Rotor for a 27 g toy quadcopter with four motors. This one lifts when it turns anticlockwise, seen from above.

1. Shaft: plain, 0.8 mm across, ending 4.9 mm above the motor's face. The motor's holder rises 0.9 mm above that face, 8 mm across. In its 4.6 mm opening stands the motor's fixed bush, 2.2 mm across and 0.6 mm high.
2. Lift 0.066 N at about 21,000 rpm in a hover. At full throttle the motor gives 0.7 mN m, at about 27,800 rpm.
3. Folded, the blades park beside the next rotor's, so stay within a 40.5 mm circle. A lid limits the height to 7 mm above the motor's face.
4. It strikes furniture and fingers: edges blunt, no splinters.
5. Users push it on and pull it off by hand, with no extra piece. It may not slip or fly off.
6. Volume: 400,000 a year.

Strikes decide the material. Polypropylene bends and springs back where a stiffer plastic would snap, and it moulds in one shot with the hub.

I use nearly the whole circle, 40 mm, since a larger disc needs less power for the same lift. Two blades park in a line. The chord grows to 7 mm at 12 mm radius and narrows to the tip. The pitch angle falls from 32 degrees at the root to 15 at the tip, because the outer blade moves faster through the same downwash. The sections are cambered, up to 0.85 mm thick, with edges left 0.55 mm thick and blunt.

The hub is 3.8 mm across and 4.7 mm tall. Set 1.4 mm above the motor's face it clears the holder by 0.5 mm, and the shaft enters 3.5 mm. The bore ends there, 3.5 mm above the hub's underside, so that the shaft's end stops it, under 1.2 mm of solid hub. With a bore right through, a firm push would send the hub 0.8 mm too far, onto the motor's bush, where it would rub. The bore is 0.78 mm with three flats, 0.1 mm tight across the diameter. They grip the plain shaft but should yield to fingers, which is to be tested, and a small funnel below finds the shaft.

Two of the four motors turn clockwise and take this rotor's mirror image. The two look alike, and on the wrong motor a rotor pushes down. So the top of each blade bears a raised A, 2 mm tall and 0.2 mm proud, 8 mm from the axis, where the blade is slower than further out. The mirror image needs a B of the same size in the same place; I ask that of its designer. The letters help only a user who knows which motor takes which, so the leaflet must show it: seen from above with the camera ahead, A goes at the front right and the rear left, B on the other two.

The part in build123d (millimetres):

```python
"""Propeller A. z points up from the hub's underside, which sits 1.4 mm above the motor's face."""

import math
from build123d import *

FINE_DRAFT = 0.6
SHAFT_R = 0.4
PROP_HUB_R = 1.9
PROP_HEIGHT = 4.7
BLADE_Z = 1.75
BLADE = [(1, 2.6, 32), (4, 4.2, 30), (8, 6.2, 25), (12, 7, 21), (15.5, 6.6, 18), (18, 5.4, 16), (19.4, 3.9, 15), (20, 2.2, 15)]  # radius, chord, pitch angle
BLADE_T, BLADE_EDGE = 0.85, 0.55
BORE_DEPTH = 3.5  # here the shaft's end stops the hub, 1.4 mm above the motor's face
LETTER = [(7, 1), (9, 0.2), (9, -0.2), (7, -1), (7, -0.65), (7.5, -0.45), (7.5, 0.45), (7, 0.65)]  # an A, its top outward
LETTER_EYE = [(7.8, 0.33), (8.6, 0), (7.8, -0.33)]
LETTER_RISE = 0.22  # straight up, which is 0.2 square to the sloping blade


def tan(degrees):
    return math.tan(math.radians(degrees))


def outline(corners):
    """A polygon through (x, y) or (x, y, corner radius)."""
    if sum(a[0] * b[1] - a[1] * b[0] for a, b in zip(corners, [*corners[1:], corners[0]])) < 0:
        corners = corners[::-1]
    points, edges, ends = [Vector(c[:2]) for c in corners], [], []
    for k, (corner, here) in enumerate(zip(corners, points)):
        back, ahead = (points[k - 1] - here).normalized(), (points[(k + 1) % len(points)] - here).normalized()
        reach = (corner[2] if len(corner) > 2 else 0) / tan(back.get_angle(ahead) / 2)
        ends.append((here + back * reach, here + ahead * reach))
        edges.append([Edge.make_tangent_arc(ends[-1][0], -back, ends[-1][1])] if reach else [])
    for k, (_, start) in enumerate(ends):
        edges[k].append(Edge.make_line(start, ends[(k + 1) % len(ends)][0]))
    return Face(Wire([edge for pair in edges for edge in pair]))


def turned(profile):
    """A solid of revolution about z through (radius, z) or (radius, z, corner radius)."""
    with BuildPart() as solid:
        with BuildSketch(Plane.XZ):
            add(outline(profile))
        revolve(axis=Axis.Z)
    return solid.part


def pin(radius, start, end, angle=FINE_DRAFT):
    return turned([(0, start), (radius, start), (radius - abs(end - start) * tan(angle), end), (0, end)])


def blade_section(chord, angle, hand):
    """A cambered section with blunt edges; its leading edge is the high one."""
    y, z = hand * chord / 2 * math.cos(math.radians(angle)), chord / 2 * math.sin(math.radians(angle))
    crown = min(BLADE_T - BLADE_EDGE, chord * 0.08) + chord * 0.02
    with BuildSketch() as section:
        with BuildLine():
            ThreePointArc((-y, BLADE_EDGE / 2 - z), (0, BLADE_EDGE / 2 + crown), (y, BLADE_EDGE / 2 + z))
            Line((y, BLADE_EDGE / 2 + z), (y, z - BLADE_EDGE / 2))
            ThreePointArc((y, z - BLADE_EDGE / 2), (0, chord * 0.02 - BLADE_EDGE / 2), (-y, -z - BLADE_EDGE / 2))
            Line((-y, -z - BLADE_EDGE / 2), (-y, BLADE_EDGE / 2 - z))
        make_face()
    return section.sketch


hand = 1

with BuildPart() as prop:
    for radius, chord, angle in BLADE:
        with BuildSketch(Plane((radius, 0, BLADE_Z), x_dir=(0, 1, 0), z_dir=(1, 0, 0))):
            add(blade_section(chord, angle, hand))
    blade = loft()
    add(blade.rotate(Axis.Z, 180))
    # A letter on each blade tells this rotor from its mirror image: within the strokes, the blade's top is raised
    with BuildPart(mode=Mode.PRIVATE) as letter:
        with BuildSketch():
            add(outline(LETTER))
            add(outline(LETTER_EYE), mode=Mode.SUBTRACT)
        extrude(amount=PROP_HEIGHT)
        add(Pos(0, 0, LETTER_RISE) * blade, mode=Mode.INTERSECT)
    for turn in (0, 180):
        add(letter.part.rotate(Axis.Z, turn))
    add(turned([(0, 0), (PROP_HUB_R - 0.3, 0), (PROP_HUB_R, BLADE_Z), (PROP_HUB_R - 0.04, PROP_HEIGHT, PROP_HUB_R - 0.45), (0, PROP_HEIGHT)]))
    # The bore is just tight on the motor's 0.8 mm shaft, and three flats in it are 0.1 tight
    with BuildSketch():
        Circle(SHAFT_R - 0.01)
        RegularPolygon(SHAFT_R - 0.05, 3, major_radius=False, mode=Mode.INTERSECT)
    extrude(amount=BORE_DEPTH, mode=Mode.SUBTRACT)
    add(pin(SHAFT_R + 0.2, 0, 0.4, 35), mode=Mode.SUBTRACT)

result = prop.part
```
